This bulkhead closes the front of a drone's round nose section, where the skin's inside radius is 102.5 mm, and a removable dome's mounting ring is bonded to its front face from radius 95.5 mm outward. Measured from the nose axis, two 12 mm square rails pass through at 50 mm to each side, 27 to 39 mm below it, and two more end flush with the front face at 89 mm to each side, 3 to 15 mm above it; a keel butts against the rear face up to 41 mm below the axis. The lower rails carry batteries ahead of the bulkhead and press on it with about 50 N each in a landing, battery leads and an air hose must pass through the middle, and 40 are needed a year.

The frame has to hold a round skin true, locate four rails and leave a way through. All of that is a flat outline, so I laser-cut it from 6 mm birch plywood, which bonds well and needs no tool. The disc is about 205 mm across, with an epoxy line left between it and the skin.

The rail holes are 12.2 mm square. A lower rail bears on 12 × 6 mm, so 50 N gives 0.7 MPa. Outside the upper holes about 6 mm of plywood remains, which keeps the rim whole.

The opening is 124 × 86 mm with 36 mm corners. It starts 16 mm below the axis, so 14 mm of plywood stays between its round corners and the lower rail holes, and the keel keeps its full bond. Towards the skin, the rim is at least 23 mm wide and backs the dome's ring.

The model, in build123d:

```python
"""Nose frame. x runs aft from the tip of the dome, y to the right, z up from the skid soles;
the nose axis lies at y = 0, z = 252, and the frame's front face at x = 292."""

import math
from bisect import bisect
from dataclasses import dataclass
from functools import cache, partial
from build123d import *

UP, DOWN = 1, -1
LEFT, RIGHT = -1, 1
BOND = 0.15  # epoxy line between a skin and what it lies on
FAR = 700  # reach of a through cut
DOME_LENGTH = 292
BODY_WALL = 2.5
ROOT_Y, ROOT_Z, ROOT_LE, ROOT_CHORD = 480, 317, 1091, 341  # the wing joint
STRAKE_SWEEP, TRAIL_SWEEP, STUB_RISE, APEX = 0.77, 0.1, 0.105, 70  # mm per mm of span; rounding at the centre line
WING_THICK, WING_CAMBER = 0.16, 0.04  # NACA 4416
FOREBODY = [  # x, half width, chine, top, keel, roundness of the chine
    (252, 105, 252, 357, 147, 1), (292, 105, 252, 357, 147, 1), (400, 110, 268, 357, 150, 0.45), (550, 116, 272, 353, 152, 0.35),
    (660, 121, 274, 349, 147, 0.35), (710, 123, 275, 348, 128, 0.4), (770, 126, 277, 349, 86, 0.5), (860, 130, 282, 353, 38, 0.6)]
AFTBODY = [  # x, spine above the wing, belly below it, half width of the belly
    (710, 16, 113, 100), (770, 17, 155, 104), (835, 18, 197, 108), (880, 13, 204, 110), (950, 4, 200, 112), (1055, 0, 189, 112),
    (1160, 0, 175, 110), (1270, 0, 143, 104), (1380, 0, 62, 92), (1450, 0, 0, 84), (1520, 0, 0, 84)]
BLEND_FROM, BLEND_TO = 720, 860  # the forebody turns into the centre section
PLY = 6
NOSE_FRAME_X = DOME_LENGTH + PLY / 2
LONGERON, RAIL_Y, RAIL_TOP, CHINE_RAIL_Y, CHINE_RAIL_TOP = 12, 50, 225, 89, 267
X, Y, Z = Vector(1, 0, 0), Vector(0, 1, 0), Vector(0, 0, 1)


def faired(rows, x):
    """The other columns of rows at x, on a smooth curve that never overshoots them."""
    x = min(max(x, rows[0][0]), rows[-1][0])
    k = min(bisect([row[0] for row in rows], x) - 1, len(rows) - 2)
    step = rows[k + 1][0] - rows[k][0]
    t, values = (x - rows[k][0]) / step, []
    for i in range(1, len(rows[0])):
        a, b, c = ((rows[j + 1][i] - rows[j][i]) / (rows[j + 1][0] - rows[j][0]) for j in (max(k - 1, 0), k, min(k + 1, len(rows) - 2)))
        start, end = (2 * p * q / (p + q) if p * q > 0 else 0 for p, q in ((a, b), (b, c)))
        values.append(rows[k][i] + step * t * (b * t * (3 - 2 * t) + start * (1 - t) ** 2 + end * t * (t - 1)))
    return values


def larger(a, b, blend):
    """The larger of two sizes, with the corner between them rounded."""
    return max(a, b) + max(blend - abs(a - b), 0) ** 3 / (6 * blend ** 2)


def spread(start, end, steps):
    return [start + (end - start) * k / steps for k in range(steps + 1)]


def aerofoil(along, chord, side, thick, camber, edge):
    """Height of a NACA four-digit section over its chord line; the trailing edge is 2 x edge thick."""
    f = max(along / chord, 0)
    half = 5 * thick * (0.2969 * math.sqrt(f) - 0.126 * f - 0.3516 * f ** 2 + 0.2843 * f ** 3 - 0.1036 * f ** 4)
    mean = camber * (1 - ((f - 0.4) / (0.4 if f < 0.4 else 0.6)) ** 2)
    return chord * (mean + side * half) + side * edge * f


def stub_plan(y):
    """Leading edge, chord and height of the centre section at y."""
    out = math.hypot(y, APEX) - math.hypot(ROOT_Y, APEX)
    return ROOT_LE + STRAKE_SWEEP * out, larger(ROOT_CHORD - (STRAKE_SWEEP + TRAIL_SWEEP) * out, 200, 100), ROOT_Z + STUB_RISE * out


def strake_half(x):
    return math.sqrt(max(math.hypot(ROOT_Y, APEX) + (x - ROOT_LE) / STRAKE_SWEEP, APEX) ** 2 - APEX ** 2)


@cache
def body_row(x):
    chine_half, *fore = faired(FOREBODY, x)
    return larger(chine_half, strake_half(x), 90), *fore, *faired(AFTBODY, x)


def body_height(x, y, side):
    """Height of the body's upper or lower outside."""
    half, chine, top, keel, roundness, spine, belly, belly_half = body_row(x)
    across = min(abs(y) / half, 1)
    arch = chine + ((top if side == UP else keel) - chine) * (roundness * math.sqrt(1 - across ** 2) + (1 - roundness) * (1 - across ** 4))
    wing_x = larger(x, 850, 50)
    lead, chord, level = stub_plan(across * strake_half(wing_x))
    ridge = spine * math.exp(-(y / 90) ** 4) if side == UP else -belly * math.exp(-(y / belly_half) ** 6)
    wing = level + aerofoil(wing_x - lead, chord, side, WING_THICK, WING_CAMBER, BODY_WALL) + ridge * (1 - across ** 8)
    t = min(max((x - BLEND_FROM) / (BLEND_TO - BLEND_FROM), 0), 1)
    return arch + (wing - arch) * t * t * (3 - 2 * t) + side * BOND / 2


def body_line(side, x, s):
    """Section of a body shell at x, from its left rim (s = -1) to its right (s = 1)."""
    half, wave = body_row(x)[0], math.sin(s * math.pi / 2)
    middle = -larger(-half, -150, 60)
    y = middle * wave + (half - middle) * wave ** 15
    return y, body_height(x, y, side)


def body_s(x, y):
    """Where y lies on the section at x."""
    low, high = -1, 1
    for _ in range(30):
        s = (low + high) / 2
        low, high = (s, high) if body_line(UP, x, s)[0] < y else (low, s)
    return s


def inside(line, station, spots, side, depth, thick=0.0):
    """Points of a section that lie depth under the skin; a plate of that thickness clears it on both faces."""
    points = []
    for s in spots:
        here, before, after = (complex(*line(station, v)) for v in (s, max(s - 1e-3, spots[0]), min(s + 1e-3, spots[-1])))
        out = 1j * side * (after - before) / abs(after - before)
        lean = ((complex(*line(station + 0.5, s)) - complex(*line(station - 0.5, s))) / out).real
        point = here - out * (depth * math.hypot(1, lean) + thick / 2 * abs(lean))
        points.append((point.real, point.imag))
    return points


def outline(plane, *runs):
    """A face bounded by runs of points: a spline through each run, and a straight line on to the next."""
    runs = [[plane.from_local_coords(point) for point in run] for run in runs]
    edges = []
    for run, following in zip(runs, runs[1:] + runs[:1]):
        if len(run) > 1:
            edges.append(Edge.make_spline(run, parameters=list(range(len(run)))))
        if (run[-1] - following[0]).length > 1e-4:
            edges.append(Edge.make_line(run[-1], following[0]))
    return Face(Wire(edges))


def polygon(points, radius=0.0, plane=Plane.XY):
    face = outline(plane, *([point] for point in points))
    return face.fillet_2d(radius, face.vertices()) if radius else face


def window(u0, u1, v0, v1, radius=0.0, plane=Plane.XY, grow=0.0):
    return polygon([(u0 - grow, v0 - grow), (u1 + grow, v0 - grow), (u1 + grow, v1 + grow), (u0 - grow, v1 + grow)], radius, plane)


def cut_through(*faces):
    """Cuts the piece being built right through these faces."""
    add([Solid.extrude(face.translate(face.normal_at() * -FAR), face.normal_at() * 2 * FAR) for face in faces], mode=Mode.SUBTRACT)


def facing(point, way, x_dir=None):
    return Plane(point, x_dir=x_dir, z_dir=way).location


def plate(face, thick, *openings):
    """A flat piece, centred on the plane of its outline."""
    with BuildPart() as piece:
        extrude(face.translate(face.normal_at() * -thick / 2), thick)
        if openings:
            cut_through(*openings)
    return piece.part


@dataclass(frozen=True)
class Datum:
    """Three directions at a point; left-handed where a mechanism is the mirror image of another."""
    origin: Vector
    x: Vector
    y: Vector
    z: Vector

    def way(self, x, y, z):
        return self.x * x + self.y * y + self.z * z

    def at(self, x, y, z):
        return self.origin + self.way(x, y, z)

    def place(self, location=Location()):
        """Where a piece lies that is symmetric about its own XZ plane."""
        plane = Plane(location)
        return facing(self.at(*plane.origin), self.way(*plane.z_dir), self.way(*plane.x_dir))

    def carry(self, other):
        return Datum(self.at(*other.origin), self.way(*other.x), self.way(*other.y), self.way(*other.z))

    def pitched(self, degrees):
        c, s = math.cos(math.radians(degrees)), math.sin(math.radians(degrees))
        return Datum(self.origin, self.way(c, 0, -s), self.y, self.way(s, 0, c))

    def plan(self, x0, x1, y0, y1, radius=0.0, grow=0.0):
        corners = [self.at(x, y, 0) for x, y in ((x0 - grow, y0 - grow), (x1 + grow, y0 - grow), (x1 + grow, y1 + grow), (x0 - grow, y1 + grow))]
        return polygon([(p.X, p.Y) for p in corners], radius)


HAND = {side: Datum(Vector(), X, Y * side, Z) for side in (LEFT, RIGHT)}


def frame_outline(x, thick, half=None):
    end = 0.985 if half is None else body_s(x, half)
    upper, lower = (inside(partial(body_line, side), x, spread(-end, end, 60), side, BODY_WALL + BOND, thick) for side in (UP, DOWN))
    return outline(Plane.YZ, upper, lower[::-1])


def longeron_holes(*rails):
    return [window(side * y - LONGERON / 2, side * y + LONGERON / 2, top - LONGERON, top, 0, Plane.YZ, 0.1) for y, top in rails for side in HAND]


def forward_frame(x, *openings):
    return plate(frame_outline(x, PLY), PLY, *longeron_holes((RAIL_Y, RAIL_TOP), (CHINE_RAIL_Y, CHINE_RAIL_TOP)), *openings)


result = forward_frame(NOSE_FRAME_X, window(-62, 62, 236, 322, 36, Plane.YZ))
```
